- Carries the toothed pulley at the driven end of a belt module and takes the drive in from one side. All positions run from the pulley's middle.
- Pulley: 30 mm long, 15 mm bore, 5 mm keyway.
- Two bearings, 15 mm bore, sit 15 to 22 mm out on either side.
- Covers with a 16 mm hole end at 33 mm; on the closed side nothing may stand out beyond that.
- On the open side comes either a belt pulley (14 mm bore, 5 mm keyway, from 44.5 to 68 mm) or a clamp coupling (14 mm bore, from 36 mm outward). One shaft must suit both.
- Torque up to 16 N m, reversing; side pull of the outer belt up to 500 N at 52.5 mm.
- The module's belt pulls on the pulley, midway between the bearings, with up to 1550 N: twice the 773 N that 16 N m gives at the 20.7 mm pitch radius, as pretension must keep the slack side taut.
- 40 a year.

Two uses share one shaft, so it has a plain 14 mm stub with a key seat. The pulley uses the key, and the coupling simply clamps over it.

I turn it from C45 on the tailstock centre, 101 mm long: from 33 mm on the closed side, flush with the cover, to 68 mm on the open side. The middle is 15.01 mm, a light press in the bearings. The step to 14 mm at 33 mm lets the bearing pass over the stub freely.

Both key seats are 20 mm long and 3 mm deep, on the same side: one under the module pulley, one centred at 56 mm. The stub's seat, taken as an 11 mm round, sees 61 MPa of shear at 16 N m. The 500 N side pull, 34 mm from the bearing's middle, bends the 15 mm part at the bearing with 51 MPa. The weakest place is the seat under the module pulley. The side pull leaves 8.5 N m of bending there, and the module's belt, between bearings 37 mm apart, adds 14.3 N m. On the full 15 mm that makes 69 MPa of bending, with 24 MPa of shear. The key seat's sharp corners raise the bending about 2.5 times and the shear about 1.5 times, to 172 and 36 MPa, which together count as 183 MPa. C45 stands about 250 MPa of reversing bending, so it carries this without hardening.

The model, in CadQuery:

```python
"""Drive shaft."""

import cadquery as cq

SHAFT_D, SHAFT_OVER, SHAFT_END, STUB_D, STUB_END, STUB_KEY_AT = 15, 0.01, 33, 14, 68, 56  # 15 m5
KEY = 5
KEY_LENGTH = 20
KEY_SEAT = 3
SEAT_UNDER = 0.02


def turned(outline):
    """Revolves (radius, z) about the z axis."""
    return cq.Workplane("XZ").polyline(outline).close().revolve(360, (0, 0, 0), (0, 1, 0))


def shaft_end(stub):
    """Half of a module's shaft from its middle outward, as (radius, z)."""
    r, s = (SHAFT_D + SHAFT_OVER) / 2, STUB_D / 2
    return [(r, SHAFT_END - 0.5), (s, SHAFT_END), *([(s, STUB_END - 0.5), (s - 0.5, STUB_END), (0, STUB_END)] if stub else [(0, SHAFT_END)])]


def key_seat(d, z):
    return (
        cq.Workplane("YZ", origin=(d / 2 - KEY_SEAT, 0, z))
        .slot2D(KEY_LENGTH, KEY - SEAT_UNDER, 90)
        .extrude(KEY)
    )


lower_stub = False
upper_stub = True

axle = turned([*((r, -z) for r, z in reversed(shaft_end(lower_stub))), *shaft_end(upper_stub)])
axle = axle.cut(key_seat(SHAFT_D, 0))
if upper_stub:
    axle = axle.cut(key_seat(STUB_D, STUB_KEY_AT))

result = axle
```
